For a lift-out holder that keeps a 50 mm square ink bottle upright in a desk box, 8,000 of these sides are needed a year, four to a holder. The holder stands in a place 64 x 64 mm, whose walls end 42 mm above the floor; the lid closes over it on a rear hinge, with its inner faces in line with those walls and its underside 61 mm above the floor. A separate bottom, 56.2 mm square and 3 mm thick, lies flush with the sides' lower edges, and fingers must be able to grip and lift the holder with a full bottle, 3 N, while the wood varies between 6 and 9% moisture.

All four sides are alike, so one set-up makes the whole holder. Each is acacia, 59.5 mm long, 48 mm high and 5 mm thick. It has a rebate at one end, 5 mm wide and 2 mm deep, which takes the plain end of its neighbour. Set round in a ring, they make 62.5 mm outside, with 0.75 mm of play all round, and a pocket 52.5 mm square.

The grain runs round the holder, so the sides swell in height together and the joints are not strained.

A second rebate, 3 mm high and 2 mm deep, takes the bottom and leaves a 3 mm lip outside it.

The 48 mm height puts the rim 6 mm above the walls as a grip, well below the lid. The rim's outer edge is bevelled, 1 mm in over 2 mm of height, and the bevel runs round the corner. It leads the lid over a holder that stands off centre.

CAD program (OpenSCAD, mm):

```openscad
// Inkwell side. Four alike: each is rebated for the floor, and at one end for the next side.

$fn = 96;

WIDTH = 102;
OVERHANG = 7;
WALL = 12;
FOOT_H = 12;
BASE_H = 9;
BODY_H = 43;
TONGUE = 1;
BODY_W = WIDTH - 2 * OVERHANG;
INSIDE_W = BODY_W - 2 * WALL;
FLOOR_Z = FOOT_H + BASE_H + TONGUE;
SEAM_Z = FOOT_H + BASE_H + BODY_H;
INSERT_PLAY = 0.75;
INSERT_W = INSIDE_W - 2 * INSERT_PLAY;
INKWELL_WALL = 5;
INKWELL_REBATE = 2;
INKWELL_FLOOR = 3;
INKWELL_GRIP = 6;
INKWELL_EASE = 1;
INKWELL_H = SEAM_Z + INKWELL_GRIP - FLOOR_Z;
INKWELL_LIP = INKWELL_WALL - INKWELL_REBATE;
INKWELL_SIDE_L = INSERT_W - INKWELL_LIP;
INKWELL_BEVEL = [[INKWELL_EASE, INKWELL_H], [0, INKWELL_H - 2 * INKWELL_EASE]];
INKWELL_SECTION = concat([[0, 0], [INKWELL_WALL, 0], [INKWELL_WALL, INKWELL_H]], INKWELL_BEVEL);

EPS = 0.01;

module side() {
    rotate([90, 0, 90])
        linear_extrude(height = INKWELL_SIDE_L)
            polygon(INKWELL_SECTION);
}

module rebates() {
    translate([-EPS, INKWELL_LIP, -EPS]) {
        cube([INKWELL_SIDE_L + 2 * EPS, INKWELL_REBATE + EPS, INKWELL_FLOOR + EPS]);
        cube([INKWELL_WALL + EPS, INKWELL_REBATE + EPS, INKWELL_H + 2 * EPS]);
    }
}

// The rim's bevel, which leads the lid on, runs round the corner
module bevel() {
    overrun = EPS * [1, 2];  // along the slope
    rotate([90, 0, 0])
        linear_extrude(height = 2 * INKWELL_WALL, center = true)
            polygon([
                INKWELL_BEVEL[0] + overrun,
                INKWELL_BEVEL[1] - overrun,
                [-EPS, INKWELL_H + 2 * EPS]
            ]);
}

difference() {
    side();
    rebates();
    bevel();
}
```
